This cheek holds the right side, as seen from the front, of a tilting camera in a quadcopter's nose and takes the first hit in a crash. Use y towards the tail and z up from the ground.

It stands on a plate at z 5, with M3 screws from below at y -83 and -62, and carries another at z 34.5, with M3 screws from above at y -78.5 and -49.5. Each screw reaches up to 5.5 mm into the cheek. The camera pivots at (y -79, z 19) and tilts from level to 40° up. It is held through a soft block, 14.9 × 9.9 mm with round ends before it is fitted, sloping 20° down to the rear and centred 2.5 mm behind the pivot along that slope. The lens glass is 15.4 mm wide and bulges to 13.3 mm from the pivot; it must never be foremost. The cheek's inner face is 2 mm from the camera's flank.

An action camera above adds 6.5 N. Build 2,000 a year, light.

First hits and threaded ends call for metal, so the cheek is milled from 7075-T6 aluminium, 6 mm thick. That leaves 1.5 mm beside each M3 thread. The threads are 6.4 mm deep, for screws that reach in 5.5 mm.

The front edge decides the shape. It leans back about 20°, the middle of the tilt range, from a chin at y -95.5 to a brow at y -89.5. It stays ahead of the glass at every tilt: by about 1.6 mm at the bulge and 0.6 mm at the rim. A 2 mm deep relief on the inner face gives the lens more room at the sides, and a tapering bevel breaks the outer front edge.

The soft block is pressed into a through window of its own outline, 0.3 mm smaller each way and sloped 20°, so the cheek grips and backs it all round. A second window behind saves about 2.6 g and leaves a frame between the four screws. Both windows go straight through and are milled from one side.

The part in build123d (millimetres):

```python
"""Right cage side, as seen from the front. x = 0 is the middle of its thickness, and +x points outward, away from the camera."""

import math
from build123d import *

ARM_Z, ARM_T = 5, 5
PLATE_T = 2.5
STANDOFF_H = 22
MIDDLE_Z = ARM_Z + ARM_T
DECK_Z = MIDDLE_Z + PLATE_T
TOP_Z = DECK_Z + STANDOFF_H
CAGE_T = 6
CAGE_CHIN, CAGE_BROW = (-96, 16), (-89.5, 33.3)  # the edge between them stands ahead of the lens at every tilt
CAGE_OUTLINE = [(-90.5, ARM_Z, 0.5), (-57, ARM_Z, 1), (-57, 14, 4), (-45.5, 25, 3), (-45.5, TOP_Z, 1), (-83, TOP_Z, 3), (*CAGE_BROW, 1.5), (*CAGE_CHIN, 6)]
CAGE_STEP, CAGE_STEP_T = [(-94, 2.5, 0), (-86.5, 8, 3), (-86.5, 28, 3), (-81.5, 37, 0), (-99, 37, 0), (-99, 2.5, 0)], 2  # relief beside the lens
CAGE_BEVEL, CAGE_BEVEL_RUN = (2.2, 0.5), (-0.3, 1.25)  # width of the front bevel at brow and chin; it runs out past both
CAGE_WINDOW = [(-72, 30.5, 2), (-53.5, 30.5, 2), (-53.5, 23.5, 2), (-61.5, 16, 2)]
CAGE_TOP_YS, CAGE_FOOT_YS = (-78.5, -49.5), (-83, -62)
CAGE_TAP, CAGE_DRILL = 6.4, 7.3
PIVOT_Y = -79
PIVOT_Z = 19
TILT_MAX = 40
LOCK_R = 6  # from the pivot to the camera's second screw, which slides in a curved slot in the soft block
DAMPER_R = 4.8


def lengthwise(half):
    """All corners of an outline that is symmetric about the x axis."""
    return [*half, *[(x, -y, r) for x, y, r in reversed(half) if y]]


def anticlockwise(corners):
    return corners if sum(a[0] * b[1] - a[1] * b[0] for a, b in zip(corners, corners[1:] + corners[:1])) > 0 else corners[::-1]


def legs(corners):
    """Each corner, the directions to its neighbours, half the angle between them, and its radius."""
    points = [Vector(x, y) for x, y, _ in corners]
    for k, corner in enumerate(points):
        back, ahead = ((points[(k + step) % len(points)] - corner).normalized() for step in (-1, 1))
        yield corner, back, ahead, math.radians(back.get_angle(ahead)) / 2, corners[k][2]


def outline(corners, plane=Plane.XY):
    """A flat face through corners (x, y, radius), each rounded by its radius."""
    bends = [(corner + back * (radius / math.tan(half)), corner + (back + ahead).normalized() * (radius / math.sin(half) - radius), corner + ahead * (radius / math.tan(half)))
             for corner, back, ahead, half, radius in legs(anticlockwise(corners))]
    edges = []
    for (start, middle, end), following in zip(bends, bends[1:] + bends[:1]):
        if (end - start).length > 1e-6:
            edges.append(Edge.make_three_point_arc(start, middle, end))
        edges.append(Edge.make_line(end, following[0]))
    return plane.from_local_coords(Face(Wire(edges)))


def flat(place):
    return place.position.X, place.position.Y


def damper_outline(more):
    """The soft block's window about the pivot, before it is sloped: an oblong round both camera screws, the second along +x."""
    r = DAMPER_R + more
    return lengthwise([(-r, r, r - 0.3), (LOCK_R + r - 1, r, r - 0.3)])


DAMPER_WINDOW = [(*flat(Pos(PIVOT_Y, PIVOT_Z) * Rot(Z=-TILT_MAX / 2) * Pos(x, y)), r) for x, y, r in damper_outline(0)]


def cage_bevel(share):
    """That far from brow to chin: the point (y, z) on the front edge, the way inward from it, and the bevel's width."""
    brow, chin = Vector(CAGE_BROW), Vector(CAGE_CHIN)
    return brow + (chin - brow) * share, Vector(0, 0, 1).cross(chin - brow).normalized(), CAGE_BEVEL[0] + (CAGE_BEVEL[1] - CAGE_BEVEL[0]) * share


side = 1

inside = Plane.YZ.offset(-CAGE_T / 2)
with BuildPart() as cage:
    extrude(outline(CAGE_OUTLINE, inside), CAGE_T)
    extrude(outline(CAGE_STEP, inside), CAGE_STEP_T, mode=Mode.SUBTRACT)
    for window in (CAGE_WINDOW, DAMPER_WINDOW):
        extrude(outline(window, inside), CAGE_T, mode=Mode.SUBTRACT)
    wedges = [[edge + inward * (width + 1) + (0, 0, 1), edge - inward + (0, 0, 1), edge - inward - (0, 0, width + 1)] for edge, inward, width in map(cage_bevel, CAGE_BEVEL_RUN)]
    loft([inside.offset(CAGE_T).from_local_coords(Face(Wire.make_polygon(wedge))) for wedge in wedges], ruled=True, mode=Mode.SUBTRACT)
    with Locations(*[Pos(0, y, TOP_Z) for y in CAGE_TOP_YS], *[Pos(0, y, ARM_Z) * Rot(X=180) for y in CAGE_FOOT_YS]):
        Hole(3 / 2, CAGE_TAP)
        Hole(2.5 / 2, CAGE_DRILL)
    if side < 0:
        mirror(about=Plane.YZ, mode=Mode.REPLACE)

result = cage.part
```
